- Carries drive from a belt pulley to a hollow reducer in a robot's elbow, with cables passing through its middle.
- Datum: the rear face of the bulkhead; forward is positive.
- Pulley: from -28 to 0 mm, bore 45 mm, held by two M4 set screws at right angles, at -9.5 mm.
- Ball bearing 45 x 58 x 7 mm: from 0 to 7 mm, its inner ring pressed on.
- Reducer input: end face at 156 mm, 66 mm across, with six M4 threads on a 56 mm circle. It must be centred. The reducer's case begins at 164 mm.
- A cable tube of 32 mm outside diameter runs through and doesn't spin with the shaft. Its end may stray 1.4 mm.
- 3,000 rpm; 9.5 N m at peak.
- Clean and dry inside; 400 a year.

Torque is small: 9.5 N m on a 45/36 mm section is about 1 MPa. The fits and the cable tube set the shape.

The bore is 36 mm, which leaves 2 mm round the tube, more than it can stray. Hollow C45 bar spares drilling 186 mm of solid steel, and all diameters are turned.

- Pulley seat: 44.97 mm, so that the pulley slides on. Two flats, about 0.7 mm deep, take the set screws, and their burrs cannot jam the pulley.
- Bearing seat: 45.02 mm for the press fit, against a 48 mm shoulder at 7 mm. It begins at 0.5 mm, just inside the bearing, with the 44.97 mm running up to it. If it began at -1 mm, it would be 0.02 mm too thick for the pulley's bore, and the pulley would stick up to 1 mm short of its place.
- Front flange: 72 mm across, with a recess 66 mm wide and 2 mm deep that centres the reducer's input. Six 4.5 mm holes pass the M4 screws. It ends at 158 mm, 6 mm short of the case.

The part in CadQuery (millimetres):

```python
"""Hollow shaft."""

import cadquery as cq

BREAK = 0.5  # chamfer of turned edges
SLIP = 0.03  # off a spigot that is pushed in by hand
TIGHT = 0.02
CLEAR = {3: 3.4, 4: 4.5, 5: 5.5, 6: 6.6, 8: 9, 10: 11, 12: 13.5, 16: 18}

SERVO_600_SHOULDER = 12
HUB_LENGTH = 16  # of pulleys and mitre gears
REDUCER_4_SHAFT, REDUCER_4_SHOULDER = 66, 34
REDUCER_4_X = 206
BULKHEAD_X = 16
BEARING_6809 = (45, 58, 7)
SET_SCREW_Z, SHAFT_FLAT = -2.5, 21.8
SHAFT_4_START = -SERVO_600_SHOULDER - HUB_LENGTH
SHAFT_4_FACE, SHAFT_4_FLANGE = REDUCER_4_X - REDUCER_4_SHOULDER - BULKHEAD_X, 6
SHAFT_4_END = SHAFT_4_FACE + 2

slip_r = (BEARING_6809[0] - SLIP) / 2
press_r = (BEARING_6809[0] + TIGHT) / 2
body_r = 48 / 2
flange_r = 72 / 2
bore_r = 36 / 2
recess_r = REDUCER_4_SHAFT / 2
flange_z = SHAFT_4_FACE - SHAFT_4_FLANGE

# (r, z) of the half section, with each edge broken
outside = [
    (slip_r - BREAK, SHAFT_4_START),
    (slip_r, SHAFT_4_START + BREAK),
    # The press seat begins 0.5 inside the bearing, so that the pulley slides fully home
    (slip_r, 0.5),
    (press_r, 0.5),
    (press_r, BEARING_6809[2]),
    (body_r - BREAK, BEARING_6809[2]),
    (body_r, BEARING_6809[2] + BREAK),
    (body_r, flange_z),
    (flange_r - BREAK, flange_z),
    (flange_r, flange_z + BREAK),
    (flange_r, SHAFT_4_END - BREAK),
    (flange_r - BREAK, SHAFT_4_END),
]
inside = [
    (recess_r + BREAK, SHAFT_4_END),
    (recess_r, SHAFT_4_END - BREAK),
    (recess_r, SHAFT_4_FACE),
    (bore_r + BREAK, SHAFT_4_FACE),
    (bore_r, SHAFT_4_FACE - BREAK),
    (bore_r, SHAFT_4_START + BREAK),
    (bore_r + BREAK, SHAFT_4_START),
]
shaft = (
    cq.Workplane("XZ")
    .polyline(outside + inside)
    .close()
    .revolve(360, (0, 0), (0, 1))
)

# wave generator
holes = (
    cq.Workplane("XY", origin=(0, 0, SHAFT_4_FACE))
    .polarArray(56 / 2, 30, 360, 6)
    .circle(CLEAR[4] / 2)
    .extrude(-SHAFT_4_FLANGE - 0.5)
)

# flats for the set screws
flat_z = -SERVO_600_SHOULDER - SET_SCREW_Z
flat_x = cq.Workplane("YZ", origin=(SHAFT_FLAT, 0, flat_z)).rect(22, 6.4).extrude(1.5)
flat_y = cq.Workplane("ZX", origin=(0, SHAFT_FLAT, flat_z)).rect(6.4, 22).extrude(1.5)

result = shaft.cut(flat_x).cut(flat_y).cut(holes)
```
